- Closes one end of a robot's connector box and carries the motor supply socket.
- Datum: middle of the box's end. The box is folded from 3 mm steel sheet, 135 mm deep and 196 mm high outside, with 6 mm outer corners.
- Socket: its body passes through as 35 × 110 mm. Its flange is 44 × 142 mm, with four M4 screws at 32 × 130 mm. It stands upright, its middle 20.5 mm toward the cable side and 11 mm up.
- An M6 earth screw needs bare metal and room for a spanner beside the socket.
- Load: plugging and the pull of a 28 mm cable.
- Dusty hall.
- 300 a year.

This is a flat plate, so one laser cut makes it. I choose 3 mm DC01, the box's own thickness, so that both sides of the weld heat alike. The outline repeats the box's 135 × 196 mm with 6 mm corners and is welded to the box's edges.

The window is 36 × 112 mm, 0.5 mm clear of the socket at each side and 1 mm at top and bottom. That leaves almost 7 mm of metal between the window and the 4.5 mm screw holes, which the flange covers. The 6.6 mm earth hole sits 35 mm toward the base and 65 mm down, over 30 mm from the flange's edge, so a spanner fits. The plate is powder-coated with the box, and the earth hole's face is masked to stay bare.

CAD program (FreeCAD, mm):

```python
"""Socket end."""

import FreeCAD as App
import Part
from FreeCAD import Vector

CLEAR = {3: 3.4, 4: 4.5, 5: 5.5, 6: 6.6, 8: 9, 10: 11, 12: 13.5, 16: 17.5, 20: 22, 24: 26}
BASE_BACK = -462  # face for the connector box
BOX_Z = 16
BOX_H = 196
BOX_D = 135
BOX_T = 3
POWER_SOCKET, POWER_SOCKET_AT, POWER_SCREWS = (44, 110), (BASE_BACK - 88, 125), (32, 130)  # size 24 heavy-duty


def corners(w, h):
    return [(-w / 2, -h / 2), (w / 2, -h / 2), (w / 2, h / 2), (-w / 2, h / 2)]


def rounded_box(w, h, r, x, y, z, height):
    """A box centred on (x, y) that stands on z, with rounded upright edges."""
    box = Part.makeBox(w, h, height, Vector(x - w / 2, y - h / 2, z))
    return box.makeFillet(r, [e for e in box.Edges if e.BoundBox.ZLength > height / 2])


def hole(x, y, d):
    """A cutter for a hole through the sheet."""
    return Part.makeCylinder(d / 2, BOX_T + 2, Vector(x, y, -1))


POWER_X = BASE_BACK - BOX_D / 2 - POWER_SOCKET_AT[0]
POWER_Y = POWER_SOCKET_AT[1] - BOX_Z - BOX_H / 2

end = rounded_box(BOX_D, BOX_H, 2 * BOX_T, 0, 0, 0, BOX_T)
power_opening = rounded_box(POWER_SOCKET[0] - 8, POWER_SOCKET[1] + 2, 2, POWER_X, POWER_Y, -1, BOX_T + 2)
power_holes = [hole(POWER_X + x, POWER_Y + y, CLEAR[4]) for x, y in corners(*POWER_SCREWS)]
earth_hole = hole(-35, -65, CLEAR[6])

result = end.cut([power_opening, *power_holes, earth_hole])
Part.show(result)
```
